- Housing for a hand-guided gripper's controls; the operator steers by it.
- Datum: back's centre; x right, y up, z toward the operator.
- Lid 300 x 175, on four M5 posts at (±135, ±73), its back at z 138.
- Arm behind: M6 at (±45, −12) and (±45, 70); 40 mm cable way at (0, 48).
- Handles: M10 each side, y −4, z 95; 150 N push.
- Top (x, z): gauge 13.5 mm (−105, 75); conduit 32.3 mm (0, 75); regulator 28.5 mm (78, 68).
- Right side (y, z): lever 12.2 mm (22, 95); regulator 28.5 mm (−36, 62).
- Left side: buzzer behind (19, 52).
- On the back: valve, ejector, switch, motor controller (M4), circuit board (M3), air tank (M6), each by its own pattern.
- 20 a year.

Every face but the bottom carries something, so I want most holes cut flat before the box takes shape. One laser-cut blank of 5052 aluminium, which bends without cracking, folds up on four sides. Holes close to a bend are drilled last, because folding would pull them oval.

The sheet is 4 mm thick. The handles pull on single M10 screws in the side walls, and the back carries the whole box on four M6. The inner bend radius is 4 mm.

Outside it measures 300 x 175 x 138 mm, to match the lid. The two side walls are 165.8 mm high and stand between top and bottom with 0.6 mm of play, so the corners need no weld.

The lid rests on posts from the back, so the walls need no flanges. Thirty-five holes of 6 mm in the left wall let the buzzer out.

The part in FreeCAD (millimetres):

```python
"""Control box."""

import math

import FreeCAD as App
import Part
from FreeCAD import Vector

X, Y, Z = Vector(1, 0, 0), Vector(0, 1, 0), Vector(0, 0, 1)
SIDES = (-1, 1)
CLEAR = {3: 3.4, 4: 4.5, 5: 5.5, 6: 6.6, 8: 9, 10: 11, 12: 13.5, 16: 17.5, 20: 22}  # ISO 273 medium
GLAND_THREAD = 32


def drilled(at, along, d, depth, **more):
    return dict(at=Vector(*at), along=along, d=d, depth=depth, **more)


def grid(x, y):
    return [(i * x, j * y) for j in SIDES for i in SIDES]


LINE_D = 10
BOX_W = 300
BOX_H = 175
BOX_D = 138
BOX_T = 4
BOX_R = 4
BOX_WAY, BOX_WAY_D, BOX_SCREWS = (0, 48), 40, [(s * 45, y) for s in SIDES for y in (-12, 70)]
LID_POSTS = grid(135, 73)
PILOT_HOLE = 12.2
GAUGE_AT, BOX_GLAND_AT, LOAD_REGULATOR_AT = (-105, 75), (0, 75), (78, 68)  # in the top: across, and out from the back
HANDLE_AT = (-4, 95)
LEVER_AT, REGULATOR_AT, REGULATOR_HOLE = (22, 95), (-36, 62), 28.5
SOUND_AT, SOUND_D, SOUND_PITCH = (19, 52), 6, 10  # a grille for the buzzer in the left side
SOUND_HOLES = [(SOUND_AT[0] + (i - 3) * SOUND_PITCH, SOUND_AT[1] + (j - 2) * SOUND_PITCH, SOUND_D) for i in range(7) for j in range(5)]
PILOT_TUBE = 4
BOARD_AT = (-95, -2)
BOARD_SCREWS = grid(38, 57)
UNITS = {"Lift valve": ((35, -68), (116, 22, 40), {"switch": (-21, 0, PILOT_TUBE), "supply": (-9, 0, 8), "lift": (5, 0, 8), "ejector": (18, 0, 6),
                                                   "to loaded": (29, -5, PILOT_TUBE), "loaded": (29, 5, PILOT_TUBE), "to empty": (39, -5, PILOT_TUBE), "empty": (39, 5, PILOT_TUBE)}),
         "Ejector": ((35, -32), (116, 22, 40), {"gauge": (-12, 0, PILOT_TUBE), "vacuum": (2, 0, LINE_D), "supply": (18, 0, 6)}),
         "Set-down switch": ((0, 4), (44, 22, 28), {"lift": (12, 0, PILOT_TUBE)}),
         "Motor controller": ((100, 14), (74, 44, 26), {})}
UNIT_SCREWS = {name: [s * (size[0] / 2 - 8) for s in SIDES] for name, (_, size, _) in UNITS.items()}
TANK_AT = (-100, 30)
TANK_SCREWS = 15


def drill(piece, holes):
    """Drills, reams, taps and countersinks the piece in hand; a hole's depth is that of its full diameter."""
    tools = []
    for h in holes:
        at, along = h["at"], h["along"]
        tools.append(Part.makeCylinder(h.get("ream", h["d"]) / 2, h["depth"], at, along))
        tools.append(Part.makeCone(h["d"] / 2, 0, 0.3 * h["d"], at + along * h["depth"], along))
        if "tap" in h:
            tools.append(Part.makeCylinder(h["tap"] / 2, h["tap_depth"], at, along))
        if "countersink" in h:
            tools.append(Part.makeCone(h["countersink"] / 2, 0, h["countersink"] / 2, at, along))
    return piece.cut(tools)


BOX_BACK_HOLES = [drilled((x, y, 0), Z, CLEAR[m], BOX_T + 3) for m, spots in ((6, BOX_SCREWS + [(TANK_AT[0] + s * TANK_SCREWS, TANK_AT[1]) for s in SIDES]), (5, LID_POSTS), (4, [(x + dx, y) for name, ((x, y), _, _) in UNITS.items() for dx in UNIT_SCREWS[name]]),
                                                                              (3, [(BOARD_AT[0] + x, BOARD_AT[1] + y) for x, y in BOARD_SCREWS])) for x, y in spots]
BOX_TOP_HOLES = [(*GAUGE_AT, 13.5), (*BOX_GLAND_AT, GLAND_THREAD + 0.3), (*LOAD_REGULATOR_AT, REGULATOR_HOLE)]
BOX_SIDE_HOLES = {-1: SOUND_HOLES + [(*HANDLE_AT, CLEAR[10])], 1: [(*HANDLE_AT, CLEAR[10]), (*LEVER_AT, PILOT_HOLE), (*REGULATOR_AT, REGULATOR_HOLE)]}
BOX_BEND = BOX_R + BOX_T
BOX_SIDE_H = BOX_H - 2 * BOX_T - 1.2


def bent_sheet(across, along, wide, long):
    start = along * (BOX_BEND - long / 2)
    flat = wide / 2 - BOX_BEND

    def bend(side, r, degrees):
        a = math.radians(degrees)
        return start + across * (side * (flat + r * math.sin(a))) + Z * (BOX_BEND - r * math.cos(a))

    outer = [bend(-1, BOX_BEND, a) for a in (90, 45, 0)] + [bend(1, BOX_BEND, a) for a in (0, 45, 90)]
    inner = [bend(1, BOX_R, a) for a in (90, 45, 0)] + [bend(-1, BOX_R, a) for a in (0, 45, 90)]
    edges = [Part.Arc(*outer[:3]), Part.LineSegment(outer[2], outer[3]), Part.Arc(*outer[3:]),
             Part.LineSegment(outer[5], inner[0]),
             Part.Arc(*inner[:3]), Part.LineSegment(inner[2], inner[3]), Part.Arc(*inner[3:]),
             Part.LineSegment(inner[5], outer[0])]
    profile = Part.Face(Part.Wire([e.toShape() for e in edges]))
    return profile.extrude(along * (long - 2 * BOX_BEND))


# the back with its four bends
box = bent_sheet(X, Y, BOX_W, BOX_H).fuse(bent_sheet(Y, X, BOX_H, BOX_W)).removeSplitter()

walls = []
for s in SIDES:
    y = s * (BOX_H - BOX_T) / 2
    walls.append(Part.makeBox(BOX_W, BOX_T, BOX_D - BOX_BEND, Vector(-BOX_W / 2, y - BOX_T / 2, BOX_BEND)))
    x = s * (BOX_W - BOX_T) / 2
    walls.append(Part.makeBox(BOX_T, BOX_SIDE_H, BOX_D - BOX_BEND, Vector(x - BOX_T / 2, -BOX_SIDE_H / 2, BOX_BEND)))
box = box.multiFuse(walls).removeSplitter()

box = drill(box, BOX_BACK_HOLES + [drilled((*BOX_WAY, 0), Z, BOX_WAY_D, BOX_T)])
box = drill(box, [drilled((x, BOX_H / 2, z), Y * -1, d, BOX_T) for x, z, d in BOX_TOP_HOLES])
box = drill(box, [drilled((s * BOX_W / 2, y, z), X * -s, d, BOX_T) for s in SIDES for y, z, d in BOX_SIDE_HOLES[s]])

result = box.removeSplitter()
Part.show(result)
```
